Design the plate that closes the back of a mains-powered instrument case and holds its connectors. Coordinates are from the case's centre, seen from behind, in mm.

- Side walls, 100 over their faces: M3 threads at (±44, ±49.5).
- Covers slide out over the plate, inner faces at ±52.9. Their flanges lie on its outside, each held by one M3 screw at (0, ±49.5), undone at every service. The plate must earth them. The top one is painted, so a toothed washer under each screw's head bites through to the metal.
- Mains inlet (-24.3, 30): opening 27.5 x 20, M3 screws 40 apart.
- Gauge socket (26, 30): hole 17, four M3 on a 20.5 square. The plate's own earth lead ends in a ring terminal under the nut at (15.75, 19.75).
- Fuse holder (26, -5.5): hole 12.2, flat 5.6 above centre.
- Relay plug (25.5, -41.2): opening 36.5 x 11.
- 2 mm test jacks, barrel 4 in diameter (-34 and -24, -35.9); trimmer access 4.2 (-14, -38.4); selector slot 9 x 3 (0, -36.9).

The gauge cable may be pulled with 100 N. Indoors; 2,000 a year.

The cover screws decide the material. They have only the plate's thickness to hold in and are undone at each service, so I use DC01 steel, 1.9 mm thick, which gives nearly four turns of M3. Aluminium threads this short would wear sooner.

The plate is turret punched, with the holes near its edges drilled and the cover holes tapped. Zinc plating with yellow passivation conducts, so the cover screws also earth the covers.

It is 100 mm wide, flush with the walls, and 104 mm high. That leaves 0.9 mm under each cover as it slides over. The wall screws get 3.2 mm holes.

A 100 N pull at the socket bends the plate between its side screws: 100 × 70 × 18 / 88 = 1.43 N·m. The weakest upright section runs through the socket and fuse holes. Counting only its 35 mm of metal above the fuse hole, the stress is near 70 MPa. The fuse hole's flat stops the holder turning.

The model, in CadQuery:

```python
"""Rear plate."""

import cadquery as cq

M3_CLOSE = 3.2
M3_CLEAR = 3.4
CASE_W = 100
PORT_IN = 6
PORT_Z = 49.5
BOARD_Z = -46
FRONT_H = 132.5
MID = FRONT_H / 2
REAR_H, REAR_T = 104, 1.9
CASE_SCREWS = [(x * (CASE_W / 2 - PORT_IN), y * PORT_Z) for x in (-1, 1) for y in (-1, 1)]
COVER_SCREWS = [(0, -PORT_Z), (0, PORT_Z)]  # tapped in the steel rear plate, which earths the covers
INLET_AT = (-24.3, 30)
INLET_CUT = (27.5, 20, 2)
INLET_PITCH = 40
SOCKET_AT = (26, 30)
SOCKET_HOLE = 17
SOCKET_PITCH = 20.5
FUSE_AT = (26, -5.5)
FUSE_HOLE = 12.2
FUSE_FLAT = 5.6
SELECTOR_SLOT = (9, 3, 0.8)
WINDOW_AT, WINDOW = (25.5, -41.2), (36.5, 11, 0.8)
INLET_SCREWS = [(INLET_AT[0] + s * INLET_PITCH / 2, INLET_AT[1]) for s in (-1, 1)]
SOCKET_SCREWS = [(SOCKET_AT[0] + x * SOCKET_PITCH / 2, SOCKET_AT[1] + y * SOCKET_PITCH / 2) for x in (-1, 1) for y in (-1, 1)]
BOARD_T = 1.6
BOARD_TOP = MID + BOARD_Z + BOARD_T
TRIMMER_H = 6
SELECTOR_H = 7.5
JACK_H = 8.5
JACK_D = 4
TRIMMER_HOLE = 4.2
PANEL_PLAY = 0.5
ON_BOARD = {"plus": -34, "ground": -24, "gain": -14}  # x on the plate


def panel_holes(*parts):
    """Place and diameter of the holes for parts on the board."""
    return [((ON_BOARD[name], BOARD_TOP + high - MID), d) for name, high, d in parts]


REAR_HOLES = [(SOCKET_AT, SOCKET_HOLE), *[(at, M3_CLEAR) for at in INLET_SCREWS + SOCKET_SCREWS],
              *panel_holes(("plus", JACK_H, JACK_D + PANEL_PLAY), ("ground", JACK_H, JACK_D + PANEL_PLAY), ("gain", TRIMMER_H, TRIMMER_HOLE))]
REAR_WINDOWS = [(INLET_AT, INLET_CUT), (WINDOW_AT, WINDOW), ((0, BOARD_TOP + SELECTOR_H - MID), SELECTOR_SLOT)]


def fuse_hole():
    r = FUSE_HOLE / 2
    x = (r**2 - FUSE_FLAT**2) ** 0.5
    return (
        cq.Workplane("XY")
        .moveTo(-x, FUSE_FLAT)
        .threePointArc((0, -r), (x, FUSE_FLAT))
        .close()  # flat against turning
        .extrude(REAR_T)
    )


plate = cq.Workplane("XY").box(CASE_W, REAR_H, REAR_T, centered=(True, True, False))

for at, d in REAR_HOLES + [(at, M3_CLOSE) for at in CASE_SCREWS] + [(at, 3) for at in COVER_SCREWS]:
    plate = plate.faces(">Z").workplane(origin=(0, 0, 0)).pushPoints([at]).hole(d)

for (x, y), (width, height, radius) in REAR_WINDOWS:
    window = (
        cq.Workplane("XY")
        .box(width, height, REAR_T, centered=(True, True, False))
        .edges("|Z")
        .fillet(radius)
    )
    plate = plate.cut(window.translate((x, y, 0)))

plate = plate.cut(fuse_hole().translate((*FUSE_AT, 0)))

result = plate
```
